A Ø50 mm pin carries a balancing cylinder's pull of up to 58 kN in a robot's cast link arm. It must neither creep out of its bore nor turn in it, yet come out easily when the bearing is changed. The pin's end is flush with the floor of a round-ended recess, 114 × 74 mm, on the same centre. Along the recess's long axis the pin has two M8 threads at ±15 mm, and the casting has two at ±43 mm. 400 a year.

The pull goes crosswise into the bore. What is left for this part is small: with rolling friction of 0.002, the bearing turns the pin with 58 kN × 0.002 × 25 mm = 2.9 N m. A flat plate screwed to both pin and casting stops turning and creeping at once, without a groove in the pin.

It is laser-cut from 8 mm S235 and powder-coated. At 112 × 72 mm with 35 mm corners it drops into the recess with 1 mm to spare at ends and sides.

Four 9 mm holes lie in one row, at ±15 and ±43 mm. Their play takes up the difference between threads in two separate pieces. With four screws out the plate comes off, and the pin's own threads are then free for a puller. Before the pin is drawn, the arm must be propped and the cylinder's pressure let off, for until then up to 58 kN hangs on it.

The model, in build123d:

```python
"""Pin plate."""

import math
from typing import NamedTuple
from build123d import *

PITCH = {3: 0.5, 4: 0.7, 5: 0.8, 6: 1, 8: 1.25, 10: 1.5, 12: 1.75, 16: 2, 20: 2.5, 24: 3}
TAP_DRILL = {3: 2.5, 4: 3.3, 5: 4.2, 6: 5, 8: 6.8, 10: 8.5, 12: 10.2, 16: 14, 20: 17.5, 24: 21}
CLEAR = {3: 3.4, 4: 4.5, 5: 5.5, 6: 6.6, 8: 9, 10: 11, 12: 13.5, 16: 17.5, 20: 22, 24: 26}
DRILL_POINT, TWIST_POINT = 140, 118


class Holes(NamedTuple):
    """A pattern of like holes that go into a face; the plane's z points out of the face."""
    plane: Plane
    points: list
    d: float
    depth: float
    kind: str = "drilled"  # drilled, countersunk, tapped, reamed or honed
    through: bool = False
    sunk: tuple = ()  # counterbore or spot face: diameter, and how far it rises above the plane
    pitch: float = 0

    @property
    def places(self):
        return [self.plane.location * Pos(x, y, 0) for x, y in self.points]

    @property
    def drill_depth(self):
        return self.depth + (0 if self.through else 3 * self.pitch)

    @property
    def point(self):
        return TWIST_POINT if self.kind in ("reamed", "honed") or not (self.through or self.pitch) else DRILL_POINT

    @property
    def drill_d(self):
        return TAP_DRILL[self.d] if self.pitch and self.pitch == PITCH.get(self.d) else self.d - self.pitch


def tapped(plane, points, d, depth, through=False, sunk=(), pitch=0):
    return Holes(plane, points, d, depth, "tapped", through, sunk, pitch or PITCH[d])


def clear(plane, points, d, depth, sunk=()):
    return Holes(plane, points, CLEAR[d], depth, "drilled", True, sunk)


def bores(*patterns):
    """The metal that these patterns of holes take away."""
    out = []
    for h in patterns:
        r, core = h.d / 2, h.drill_d / 2
        mouth = [(0, h.sunk[1]), (h.sunk[0] / 2, h.sunk[1]), (h.sunk[0] / 2, 0), (r, (r - h.sunk[0] / 2) * (h.kind == "countersunk"))] if h.sunk else [(0, 0), (r, 0)]
        run_out = [(core, -h.depth), (core, -h.drill_depth)] if h.drill_depth > h.depth else []
        point = 0 if h.through else core / math.tan(math.radians(h.point / 2))
        hole = spun([*mouth, (r, -h.depth), *run_out, (0, -h.drill_depth - point)])
        out += [place * hole for place in h.places]
    return out


def corners(x, y):
    return [(x, y), (-x, y), (-x, -y), (x, -y)]


def top(z, x=0, y=0):
    return Plane((x, y, z), (1, 0, 0), (0, 0, 1))


def outline(points):
    """A polygon; a third number rounds that corner."""
    points = [p for p, q in zip(points, points[1:] + points[:1]) if tuple(p[:2]) != tuple(q[:2])]
    with BuildSketch() as sketch:
        with BuildLine():
            Polyline([p[:2] for p in points], close=True)
        make_face()
        for p in points:
            if len(p) > 2 and p[2]:
                fillet(sketch.vertices().sort_by_distance((*p[:2], 0))[0], p[2])
    return sketch.sketch


def spun(profile, plane=Plane.XY):
    """A profile of (radius, height) revolved about the plane's z."""
    with BuildPart() as part:
        with BuildSketch(Plane(plane.origin, plane.x_dir, -plane.y_dir)):
            add(outline(profile))
        revolve(axis=Axis(plane.origin, plane.z_dir))
    return part.part


def pair(x=0, y=0):
    return [(x, y), (-x, -y)]


def rounded_box(x, y, r):
    return [(*p, r) for p in corners(x, y)]


EAR_RECESS = (114, 74)
EAR_SCREWS = 43
PIN_SCREWS = 15


class Plate(NamedTuple):
    """A flat piece cut from sheet, with its underside on z = 0."""
    outline: list
    t: float
    holes: list  # (points, thread or diameter, tapped, clear or None)
    windows: list = []

    @property
    def patterns(self):
        return [tapped(top(self.t), p, d, self.t, True) if kind is tapped else kind(top(self.t), p, d, self.t) if kind
                else Holes(top(self.t), p, d, self.t, through=True) for p, d, kind in self.holes]


PIN_PLATE = Plate(rounded_box(EAR_RECESS[0] / 2 - 1, EAR_RECESS[1] / 2 - 1, 35), 8, [(pair(EAR_SCREWS), 8, clear), (pair(PIN_SCREWS), 8, clear)])
plate = PIN_PLATE

with BuildPart() as part:
    with BuildSketch():
        add(outline(plate.outline))
        for window in plate.windows:
            add(outline(window), mode=Mode.SUBTRACT)
    extrude(amount=plate.t)
    add(bores(*plate.patterns), mode=Mode.SUBTRACT)

result = part.part
```
